The servo's last gear turns the horn and the position sensor. Put z 0 at its underside, in the middle of 0.2 mm of end float.

- Driven by a 10-tooth acetal pinion: module 0.3, 25°, shift +0.4, 5.7 mm away, z −0.3 to 4.3. Reduction 2.7.
- Below: another gear's top at z −0.1.
- Cover: a 5.08 mm bore from z 5.85 to 6.9 is the upper bearing. Two stop ribs hang down to z 4.5, from 2.7 to 4.9 mm out; their faces lie 1 mm beyond radial lines 100° each side of neutral. Ceiling between them z 5.85 out to 4.3 mm, and z 5.35 beyond. Walls beside the wheel at least 4.55 mm out.
- Sensor shaft: steel, 1.2 mm, its last 2.1 mm flatted to 0.95. It must be held fast and clocked, its top at z 4.6 and its flat facing 90° clockwise from the stops' neutral line, seen from above. It runs in the case from z −7.1 to −5.4, which is the gear's lower bearing.
- Horn: 21-tooth socket, 4.76 mm over the tips, z 7.3 to 9.8; 2 × 5 mm thread-forming screw, head seated at z 10.7.

Stall torque 0.13 N m. Yearly: 300,000.

One acetal moulding joins wheel, stop, bearing neck and spline, so the stops and horn can't slip against the teeth. The mould parts at the wheel's top face, which keeps a seam off the neck.

The wheel has 27 teeth on a 4.4 mm face. Force at the mesh is 130 / 4.16 mm = 31 N. A ring-shaped hollow underneath evens out its thickness and leaves a 2 mm web.

A lug 2 mm wide stands on the wheel and meets the ribs at exactly 100°. The neck is 5 mm, for 0.08 mm of play. Above it the spline is 4.8 mm across, a snug push into the horn.

The shaft's socket is 0.03 mm under size and 4.6 mm deep; its round length takes bending and a flat at the bottom clocks it. The horn screw's 1.6 mm pilot ends 0.6 mm above it. Three slots in the spline's end sink the gate marks below the horn's seat.

The part in build123d (millimetres):

```python
"""Output gear."""

import math
from build123d import *

WALL = 1.05  # of the ABS cover above the gear
TOWER_TOP = 27
RING_HIGH = 0.5
LEAD_IN = 0.3
PILOT_SPARE = 0.5
ADDENDUM, DEDENDUM, BACKLASH, TIP_LAND = 1.1, 1.25, 0.1, 0.25  # in modules; long teeth keep the contact ratio over 1.1 with all play taken up
STAGE_4 = (0.3, 10, 27, 0.4, 0.13, 25, DEDENDUM, BACKLASH)
END_PLAY = 0.2
WHEEL_GAP = 0.3
GAP = 0.2
SHAFT_GRIP = 0.03
FACE_1, FACE_2, FACE_3, FACE_4 = 0.7, 1.2, 2.2, 4.4  # face widths of the wheels
GEAR_1_Z = 15.6
GEAR_2_Z = GEAR_1_Z + FACE_1 + WHEEL_GAP
GEAR_3_Z = GEAR_2_Z + FACE_2 + WHEEL_GAP
OUTPUT_Z = GEAR_3_Z + FACE_3 + WHEEL_GAP
RING_CEILING = TOWER_TOP + RING_HIGH - WALL
GEAR_GATES, GEAR_WELL, GATE_MARK = 3, 1.2, 0.5  # each gear's pin gates are sunk until their marks clear the next piece
NECK_D = 5
POT_SHAFT_D = 1.2
POT_SHAFT_LONG = 14
POT_SHAFT_Z = 11.2
POT_FLAT = 0.95
POT_KEY_LONG = 2.1
LUG_R = 4.1
LUG_WIDE = 2
CORING_IN_R, CORING_OUT_R, CORING_WEB, CORING_TAPER = 1.6, 2.6, 2, 0.05
SPLINE_TEETH = 21
SPLINE_D = 4.8
SPLINE_DEEP = 0.25
SPLINE_TOP = 30.4
HORN_Z = 27.9
HUB_HIGH = 3.8
HORN_ANGLE = 92
HORN_HEAD_SUNK = 0.4
HORN_SCREW_D = 2
HORN_SCREW_LONG = 5
HORN_PILOT = 1.6
HORN_SCREW_Z = HORN_Z + HUB_HIGH - HORN_HEAD_SUNK
GATE_SLOT_TURN = HORN_ANGLE + 180 / SPLINE_TEETH  # the gates' slots in the spline's end each span two teeth
LOW = (Align.CENTER, Align.CENTER, Align.MIN)


def level(z):
    return Plane.XY.offset(z)


def gear_plan(module, teeth, shift, angle, dedendum, thinned, turn, z):
    """Involute spur teeth with rounded roots at height z, one of them centred on the angle turn."""
    pressure = math.radians(angle)
    pitch_r = module * teeth / 2
    base_r, root_r, tip_r = pitch_r * math.cos(pressure), pitch_r - module * (dedendum - shift), pitch_r + module * (ADDENDUM + shift)
    thick = module * (math.pi / 2 + 2 * shift * math.tan(pressure) - thinned)

    def half(r):
        roll = math.acos(min(base_r / r, 1))
        return thick / (2 * pitch_r) + math.tan(pressure) - pressure - math.tan(roll) + roll

    def spot(r, way):
        return r * math.cos(way), r * math.sin(way)

    while 2 * tip_r * half(tip_r) < TIP_LAND * module:
        tip_r -= module / 100
    foot_r = max(base_r, root_r + 0.3 * module)
    radii = [foot_r + (tip_r - foot_r) * f for f in (0, 0.1, 0.3, 0.6, 1)]
    step = 2 * math.pi / teeth
    with BuildLine() as tooth:
        for side in (-1, 1):
            Spline(*[spot(r, side * half(r)) for r in radii])
        ThreePointArc(spot(tip_r, -half(tip_r)), spot(tip_r, 0), spot(tip_r, half(tip_r)))
        ThreePointArc(spot(foot_r, half(foot_r)), spot(root_r, step / 2), spot(foot_r, step - half(foot_r)))
    with BuildSketch(level(z)) as plan:
        make_face([edge.rotate(Axis.Z, turn + k * 360 / teeth) for k in range(teeth) for edge in tooth.edges()])
    return plan.sketch


def wheel_plan(stage, toward, z):
    """A stage's wheel, with a gap toward its pinion."""
    module, _, teeth, _, shift, angle, _, backlash = stage
    return gear_plan(module, teeth, shift, angle, DEDENDUM, backlash - BACKLASH / 2, toward + 180 / teeth, z)


def spline_plan(d, turn, z):
    """The 21-tooth servo spline, d over its tips."""
    step = 360 / SPLINE_TEETH
    tooth = ((d / 2 - SPLINE_DEEP, -0.42), (d / 2, -0.12), (d / 2, 0.12), (d / 2 - SPLINE_DEEP, 0.42))
    with BuildSketch(level(z)) as plan:
        Polygon(*[Vector(r, 0).rotate(Axis.Z, turn + (k + f) * step) for k in range(SPLINE_TEETH) for r, f in tooth], align=None)
    return plan.sketch


def shaft_socket():
    """The potentiometer's shaft is pressed in to the floor. The round length takes its bending, and the flat clocks it to the lug."""
    bore, deep = POT_SHAFT_D - SHAFT_GRIP, POT_SHAFT_Z + POT_SHAFT_LONG - OUTPUT_Z
    with BuildPart() as socket:
        with BuildSketch(Plane.XZ):
            Polygon((0, 0), (bore / 2 + GAP, 0), (bore / 2, GAP), (bore / 2, deep), (0, deep), align=None)
        revolve(axis=Axis.Z)
        with Locations((0, POT_FLAT - SHAFT_GRIP - bore / 2, deep)):
            Box(POT_SHAFT_D, POT_SHAFT_D, 2 * (POT_KEY_LONG - GAP), align=(Align.CENTER, Align.MIN, Align.CENTER), mode=Mode.SUBTRACT)
    return socket.part


lug_top, neck_top, top = RING_CEILING - END_PLAY - OUTPUT_Z, TOWER_TOP + RING_HIGH - OUTPUT_Z, SPLINE_TOP - OUTPUT_Z
with BuildPart() as gear:
    extrude(wheel_plan(STAGE_4, 0, 0), FACE_4)
    with BuildSketch(level(FACE_4)):  # stop lug
        Circle(LUG_R)
        Rectangle(LUG_R, LUG_WIDE, align=(Align.MAX, Align.CENTER), mode=Mode.INTERSECT)
    extrude(amount=lug_top - FACE_4)
    Cylinder(NECK_D / 2, neck_top, align=LOW)
    extrude(spline_plan(SPLINE_D, HORN_ANGLE, neck_top), top - neck_top)
    with BuildSketch(Plane.XZ):  # lead-in of the spline, and the coring of the wheel
        Polygon((SPLINE_D / 2 - LEAD_IN, top), (SPLINE_D / 2 + LEAD_IN, top - 2 * LEAD_IN), (SPLINE_D / 2 + LEAD_IN, top), align=None)
        Polygon((CORING_IN_R, 0), (CORING_OUT_R, 0), (CORING_OUT_R - CORING_TAPER, FACE_4 - CORING_WEB), (CORING_IN_R + CORING_TAPER, FACE_4 - CORING_WEB), align=None)
    revolve(axis=Axis.Z, mode=Mode.SUBTRACT)
    add(shaft_socket(), mode=Mode.SUBTRACT)
    with Locations((0, 0, top)):
        CounterSinkHole(HORN_PILOT / 2, HORN_SCREW_D / 2 + 0.05, SPLINE_TOP - HORN_SCREW_Z + HORN_SCREW_LONG + PILOT_SPARE, 60)
        with PolarLocations(0, GEAR_GATES, GATE_SLOT_TURN):  # slots that sink the gates below the horn's seat
            Box(SPLINE_D, GEAR_WELL, GATE_MARK, align=(Align.MIN, Align.CENTER, Align.MAX), mode=Mode.SUBTRACT)

result = gear.part
```
